Job: upper half of the pod that joins a drone's motor to its arm and covers the speed controller.

Datum: the rotor's axis where it crosses the arm's; x outward, z up, mm.
- Arm tube: 38 across, gripped from x −123 to its end at −51.
- Motor: 86 disc seated at z 18, with a 32 pilot 2 deep and four M4 threads on a 42 circle at 45°.
- Motor plug: 13.4 across, passing down at x −32.
- Controller below: reaches z 8.5.
- Lower half: joint at z 0, with 0.8 between the halves for a gasket. It has M3 threads at x −99.5 and −112.5, y ±26, and clearance holes at x 6 and −16, y ±37.
- Lamp: flat seat at x 46.5 for the upper half of a 52 × 28 frame, whose two 5.5 stems pass into the pod at the joint, at y ±14.
- Load: 157 N up, 5.4 N·m about the rotor's axis.
- Light rain; 900 a year.

A hollow shell with a sleeve, ears and a lamp seat would mean milling away most of a block. At 900 a year I die-cast it in A380 and machine only what must be true.

The shell opens toward the joint, so the die needs no slide for the room inside. Walls are 3 mm, with 3° of draft on the main sides. The half sleeve has a 3 mm wall too, and its 6 mm ears are blended into it at 1.5 mm, because the screws bend them there. The thrust reaches the tube's end with 157 N × 51 mm = 8 N·m.

After casting, the 32 mm pilot hole, the four 4.5 mm motor holes and the 13.5 mm plug hole are machined. The motor's screws come from inside, through the 3 mm roof. The ears get 3.4 mm clearance holes, and four threaded M3 holes 8.5 mm deep take the screws from the lower half. Paint keeps rain off the casting.

The model, in build123d:

```python
"""Pod top."""

import functools
import math
from build123d import *

ROTOR_R = 850
CLEAR = {3: 3.4, 4: 4.5, 5: 5.5}
LEAD_IN = 0.4
PIVOT_R = 285
STOP_X = 10  # from the arm's hinge, at PIVOT_R, out to the socket that holds the tube's inner end
SOCKET_FLOOR = 4
TUBE_D = 38
TUBE_WALL = 1.2
TUBE_L = 500
TUBE_R = PIVOT_R + STOP_X + SOCKET_FLOOR
POD_OUTLINE = ((46, 26, 9), (14, 44, 20), (-24, 44, 20), (-69, 19, 9))  # x, y, corner radius
POD_TOP, POD_BOTTOM, POD_WALL, POD_DRAFT, POD_SPLIT = 18, 14, 3, 3, 0.4
POD_EDGES = (1, 7)  # top, bottom
SLEEVE_D, SLEEVE_START, SLEEVE_END = 44, -123, -47
POD_EAR, POD_EAR_T, POD_EAR_BLEND = (31, 62), (6, 6.5), 1.5
POD_HEEL, POD_HEEL_Y = (22, 2), 29.6  # the ears meet here, outside their screws
POD_EAR_X, POD_EAR_PITCH, POD_EAR_Y = -106, 13, 26
POD_SCREW_X, POD_SCREW_PITCH, POD_SCREW_Y, POD_SCREW_SEAT = -5, 22, 37, 5
PEG_X, PEG_D = -85, 4
FINS, FIN_PITCH, FIN_T, FIN_L, FIN_H = 5, 6.5, 2.4, 72, 5
GUARD, GUARD_X, GUARD_Y, GUARD_Z = (16, 6), 33, 20, 24
POD_STOP_D = 5.8
POD_STOP_H = 0.7
ESC_X = -4
ESC_EAR_Y = 25
ESC_EAR_Z = -3
LENS_BASE = (52, 28)
LENS_CORNER = 6
LENS_BOSS = 5.5
LENS_BOSS_Y = 14
NOSE_X = 46.5
NOSE_L = 12
NOSE_DRAFT = 1.5
LENS_GAP = 2
LENS_X = NOSE_X + LENS_GAP
PHASE_X = -32
PHASE_HOLE = 13.5
PILOT_D = 32
MOTOR_PCD = 42
TUBE_END = TUBE_R + TUBE_L - ROTOR_R
UP = (Align.CENTER, Align.CENTER, Align.MIN)
CUT = Mode.SUBTRACT


def turned(x, y, angle):
    c, s = math.cos(math.radians(angle)), math.sin(math.radians(angle))
    return x * c - y * s, x * s + y * c


def ring(count, r, start=0.0, y=0.0):
    return [turned(r, y, start + 360 * k / count) for k in range(count)]


def four(x, y):
    return [(x, y), (-x, y), (-x, -y), (x, -y)]


POD_EAR_HOLES = [(POD_EAR_X + x, y) for x, y in four(POD_EAR_PITCH / 2, POD_EAR_Y)]
POD_HOLES = [(POD_SCREW_X + x, y) for x, y in four(POD_SCREW_PITCH / 2, POD_SCREW_Y)]
ESC_HOLES = [(ESC_X, ESC_EAR_Y), (ESC_X, -ESC_EAR_Y)]
MOTOR_HOLES = ring(4, MOTOR_PCD / 2, 45)


def outline(corners):
    """A face through corners (x, y) or (x, y, radius)."""
    points, ends, arcs = [Vector(*c[:2]) for c in corners], [], []
    for i, (corner, point) in enumerate(zip(corners, points)):
        back, ahead = ((points[j % len(points)] - point).normalized() for j in (i - 1, i + 1))
        r, half = corner[2] if len(corner) == 3 else 0, math.radians(back.get_angle(ahead)) / 2
        ends.append([point + side * (r / math.tan(half)) for side in (back, ahead)])
        if r:
            arcs.append((ends[-1][0], point + (back + ahead).normalized() * (r / math.sin(half) - r), ends[-1][1]))
    lines = [Edge.make_line(a[1], b[0]) for a, b in zip(ends, ends[1:] + ends[:1]) if (a[1] - b[0]).length > 1e-6]
    with BuildSketch() as sketch:
        add(Face(Wire(lines + [Edge.make_three_point_arc(*arc) for arc in arcs])))
    return sketch.sketch


def revolved(corners):
    """A solid of revolution about z through corners (r, z) or (r, z, radius)."""
    with BuildPart() as solid:
        with BuildSketch(Plane.XZ):
            add(outline(corners))
        revolve(axis=Axis.Z)
    return solid.part


def pod_plan(inset=0):
    with BuildSketch() as plan:
        add(outline([(x, -y, r) for x, y, r in reversed(POD_OUTLINE)] + list(POD_OUTLINE)))
        if inset:
            offset(amount=-inset)
    return plan.sketch


def pod_body(inset, depth, edge):
    start = -inset / 6  # the room reaches past the split
    with BuildPart() as body:
        with BuildSketch(Plane.XY.offset(start)):
            add(pod_plan(inset))
        extrude(amount=depth - inset - start, taper=POD_DRAFT)
        fillet(body.edges().group_by(Axis.Z)[-1], edge)
    return body.part


def along_x(corners):
    """A solid of revolution about x, through corners (r, x)."""
    with BuildPart() as solid:
        add(revolved(corners), rotation=(0, 90, 0))
    return solid.part


@functools.cache
def pod_room(top):
    """What the die's core forms in a half of the pod. Both halves are drawn open toward -z."""
    depth = POD_TOP if top else POD_BOTTOM
    with BuildPart() as room:
        add(pod_body(POD_WALL, depth, max(POD_EDGES[not top] - POD_WALL, 1.5)))
        add(along_x([(0, SLEEVE_START - 10), (TUBE_D / 2, SLEEVE_START - 10), (TUBE_D / 2, TUBE_END), (0, TUBE_END + 1.5)]))
        with BuildSketch(Plane.XY.offset(-1)):
            with Locations((LENS_X - 1, 0)):
                Rectangle(12, 2 * LENS_BOSS_Y + LENS_BOSS + 1)
        extrude(amount=LENS_BOSS / 2 + 1.1, taper=5)
        with BuildSketch(Plane.XY.offset(depth)):
            for x, y in POD_HOLES:
                with Locations((x, y + math.copysign(2.5, y))):
                    SlotCenterToCenter(5, 7.6 if top else 12.6, rotation=90)
        extrude(amount=-depth - 2, taper=2, mode=CUT)
        if not top:
            with BuildSketch(Plane.XY.offset(depth - 1)):
                with Locations(ESC_HOLES):
                    Circle(3.7)
            extrude(amount=1 - depth - ESC_EAR_Z, taper=2, mode=CUT)
            with BuildSketch(Plane.XY.offset(TUBE_D / 2 + 0.5)):
                with Locations((PEG_X, 0)):
                    Circle(PEG_D / 2)
            extrude(amount=-TUBE_WALL - 1, taper=3, mode=CUT)
    return room.part


def nose_plan():
    with BuildSketch() as plan:
        with Locations((NOSE_X - NOSE_L / 2, 0)):
            Rectangle(NOSE_L, LENS_BASE[0] + 1)
    return plan.sketch


def pod_nose():
    """Half of the flat seat for the lens's gasket."""
    with BuildPart() as nose:
        extrude(nose_plan(), LENS_BASE[1] / 2, taper=NOSE_DRAFT)
        fillet(nose.edges().filter_by(Axis.X).group_by(Axis.Z)[-1], LENS_CORNER)
    return nose.part


@functools.cache
def pod_casting(top):
    depth = POD_TOP if top else POD_BOTTOM
    with BuildPart() as pod:
        add(pod_body(0, depth, POD_EDGES[not top]))
        add(along_x([(0, SLEEVE_START - 2), (SLEEVE_D / 2, SLEEVE_START, 1), (SLEEVE_D / 2, SLEEVE_END - 0.5, 2.5), (0, SLEEVE_END + 2)]))
        with BuildSketch():
            with Locations((POD_EAR_X, 0)):
                RectangleRounded(*POD_EAR, 4)
        ear = POD_SPLIT + POD_EAR_T[not top]
        extrude(amount=ear, taper=POD_DRAFT)
        roots = pod.edges().filter_by(Axis.X).filter_by_position(Axis.Z, ear - 0.01, ear + 0.01)
        fillet(roots.filter_by_position(Axis.Y, -SLEEVE_D / 2, SLEEVE_D / 2), POD_EAR_BLEND)
        add(pod_nose())
        if not top:
            with BuildSketch(Plane.XY.offset(depth - 0.5)):
                with GridLocations(0, FIN_PITCH, 1, FINS):
                    SlotOverall(FIN_L, FIN_T)
            extrude(amount=FIN_H + 0.5, taper=POD_DRAFT)
            fillet(pod.edges(Select.LAST).group_by(Axis.Z)[0], 0.8)
            with BuildSketch(Plane.XY.offset(depth - 2.5)):
                with Locations((GUARD_X, GUARD_Y), (GUARD_X, -GUARD_Y)):
                    SlotOverall(*GUARD)
            extrude(amount=GUARD_Z - depth + 2.5, taper=POD_DRAFT)
            with BuildSketch(Plane.XY.offset(POD_SCREW_SEAT)):
                for x, y in POD_HOLES:
                    with Locations((x, y + math.copysign(5, y))):
                        SlotCenterToCenter(10, 6.4, rotation=90)
            extrude(amount=depth, taper=-2, mode=CUT)
        split(bisect_by=Plane.XY.offset(POD_SPLIT))
        add(pod_room(top), mode=CUT)
        if not top:
            with BuildSketch(Plane.XY.offset(POD_SPLIT)):
                with Locations(POD_HOLES):
                    Circle(POD_STOP_D / 2)
                with Locations((POD_EAR_X, POD_HEEL_Y), (POD_EAR_X, -POD_HEEL_Y)):
                    SlotOverall(*POD_HEEL)
            extrude(amount=-POD_STOP_H, taper=POD_DRAFT)
    return pod.part


POD_TAP = 8.5

with BuildPart() as pod:
    add(pod_casting(True))
    with Locations((0, 0, POD_TOP)):
        CounterSinkHole(PILOT_D / 2, PILOT_D / 2 + LEAD_IN, None, 90)
    for d, places in ((CLEAR[4], MOTOR_HOLES), (PHASE_HOLE, [(PHASE_X, 0)]), (CLEAR[3], POD_EAR_HOLES)):
        with Locations(places):
            Hole(d / 2)
    with Locations(POD_HOLES):
        Cylinder(3 / 2, POD_SPLIT + POD_TAP, align=UP, mode=CUT)

result = pod.part
```
